- Sets how much air a grill burner draws, and stays where it is set.
- Fits outside a 25 mm tube; datum is the tube's front end.
- The tube has two 17 mm air holes, on its left and right, centred at 15 mm.
- An M4 thread on top at 42 mm is the only fixing, reached from above with a screwdriver.
- Between them the tube passes a wall opening 34 mm wide.
- Adjustment: from both holes fully open down to a fifth or less, but never quite shut.
- No load beyond the screw's grip. Heat, fat, washing.
- Seven burners in each of 1,200 grills: 8,400 a year.

Air holes and screw lie on opposite sides of a wall, so the shutter has to reach through it. A sleeve 47 mm long does that, and at 26.6 mm across it passes the 34 mm opening.

The sleeve is 0.8 mm stainless 304, cut flat and wrapped round a mandrel on a multi-slide. At this number the quick forming pays. It wraps 270 degrees. The 90 degree gap lies over one air hole and a 90 degree window over the other. Each hole spans 86 degrees, so both can be wholly open.

The screw runs in a slot 4.5 mm wide and 90 degrees long, which allows about 72 degrees of turn. At the far end a 17 degree strip of each hole stays open, about 12% of its area. The screw is therefore also the stop that keeps the burner from being starved.

The part in FreeCAD (millimetres):

```python
"""Air shutter. An open sleeve: its gap and its window lie over the burner's two air holes.

z runs back from the sleeve's front edge, which sits 1 mm behind the tube's front end; y is up. Drawn wholly open.
"""

import FreeCAD as App
import Part
from FreeCAD import Vector

CLEAR = {4: 4.5, 5: 5.5, 6: 6.6, 8: 9}          # clearance holes
BURNER_D = 25
LOCK_AT = 42
SHUTTER_T = 0.8
SHUTTER_AT = 1
SHUTTER_L = 47
SHUTTER_GAP = 90
SHUTTER_SLOT = (80, 170)
SHUTTER_BANDS = [(SHUTTER_GAP / 2, 360 - SHUTTER_GAP / 2, 0, SHUTTER_L),     # sleeve, window and slot: degrees round, mm along
                 (180 - SHUTTER_GAP / 2, 180 + SHUTTER_GAP / 2, 4, 24),
                 (*SHUTTER_SLOT, LOCK_AT - SHUTTER_AT - CLEAR[4] / 2, LOCK_AT - SHUTTER_AT + CLEAR[4] / 2)]


def band(start, end, low, high):
    inner = BURNER_D / 2
    outer = inner + SHUTTER_T
    profile = Part.Face(Part.makePolygon([
        Vector(inner, 0, low),
        Vector(outer, 0, low),
        Vector(outer, 0, high),
        Vector(inner, 0, high),
        Vector(inner, 0, low),
    ]))
    solid = profile.revolve(Vector(0, 0, 0), Vector(0, 0, 1), end - start)
    return solid.rotated(Vector(0, 0, 0), Vector(0, 0, 1), start)


sleeve, window, slot = [band(*b) for b in SHUTTER_BANDS]

result = sleeve.cut(window).cut(slot).removeSplitter()
Part.show(result)
```
